The top jet of a diffusion pump needs a cap that turns rising vapour downwards through a narrow ring. Heights are from the top face of the stage beneath.

- Stage: a 20.9 mm neck reaches 5 mm down, with six 7 mm vapour ports centred at −6.5 mm. A 28 mm land lies at −17 to −22 mm. The ring throat round it needs about 63 mm².
- A 6 mm tie rod ends in a shoulder at 0, with a 7 mm long M4 end above, its first 1.3 mm relieved. It pulls down with 35 N.
- A spring, 10 mm outside in 1.2 mm wire, 14 mm long when fitted, presses down with 18 N from a 10.6 mm pocket whose end is at +20 mm.
- A removable cold cover, 45 mm inside, surrounds the cap. If the stage stands 8.5 mm too high, the cover must not seat.
- 250 °C, high vacuum, no trapped gas. 400 a year.

An even throat is what matters here: a 0.7 mm gap is easily spoiled by an off-centre cap. The cap is turned from 6061 aluminium, with its 21 mm socket and 29.4 mm throat bored in one chucking. The socket has 0.05 mm a side on the neck. The throat has π(14.7² − 14²) = 63 mm².

Below the throat the bore flares to 34.4 mm at the lip, 21 mm down, and sends the vapour down and outwards. The outside is 36 mm, well inside the cover.

The spring sits at +6 mm round a 7.2 mm peg, with 0.2 mm a side. The peg stops 2.5 mm short of the pocket's end. If the stage stands 8.5 mm high, the peg meets the pocket first and holds the cover off.

The M4 thread is 8.5 mm deep for the rod's 7 mm. A 1.5 mm hole up through the peg vents it.

The part in CadQuery (millimetres):

```python
"""Jet cap. Its peg guides the spring, vents the tapped hole, and keeps the cold cover off its seat if the stage is not home.
The stage's top face, the brief's zero, is at Z = 260."""

from math import radians, tan
import cadquery as cq

SEAT_L = 3
JET_LIP = 0.8
JET1_Z = 243
JET1_GAP = 0.7
JET1_PLENUM = 14
JET1_SKIRT = 4
JET1_D = 36
UPPER_TOP = JET1_Z + JET1_PLENUM + SEAT_L
UPPER_D = 28
UPPER_NECK_D = 21
CAP_TOP, CAP_THREAD, CAP_DRILL, PEG_D, PEG_GAP, VENT_D = 266, 8.5, 10.5, 7.2, 2.5, 1.5
ROD_THREAD = 4
SPRING_D = 10
SPRING_FITTED = 14
POCKET_Z = CAP_TOP + SPRING_FITTED
DRILL_POINT = 118
CORE = {3: 2.5, 4: 3.3, 6: 5}  # tap drills


def drill_tip(d):
    return d / 2 / tan(radians(DRILL_POINT / 2))


r, throat, lip, roof = JET1_D / 2, UPPER_D / 2 + JET1_GAP, JET1_Z - JET1_SKIRT, JET1_Z + JET1_PLENUM
peg, thread, drilled = POCKET_Z - PEG_GAP, UPPER_TOP + CAP_THREAD, UPPER_TOP + CAP_DRILL

result = (
    cq.Workplane("XZ")
    .polyline([
        (r, lip), (r, UPPER_TOP), (SPRING_D / 2 + 3, CAP_TOP), (PEG_D / 2, CAP_TOP),
        (PEG_D / 2, peg - 1), (PEG_D / 2 - 1, peg), (VENT_D / 2, peg),
        (VENT_D / 2, drilled + drill_tip(CORE[4] - VENT_D)), (CORE[4] / 2, drilled), (CORE[4] / 2, thread),
        (ROD_THREAD / 2, thread), (ROD_THREAD / 2, UPPER_TOP), (UPPER_NECK_D / 2, UPPER_TOP), (UPPER_NECK_D / 2, roof),
        (throat, roof), (throat, JET1_Z - 1), (r - JET_LIP, lip),
    ])
    .close()
    .revolve(360, (0, 0, 0), (0, 1, 0))
)
```
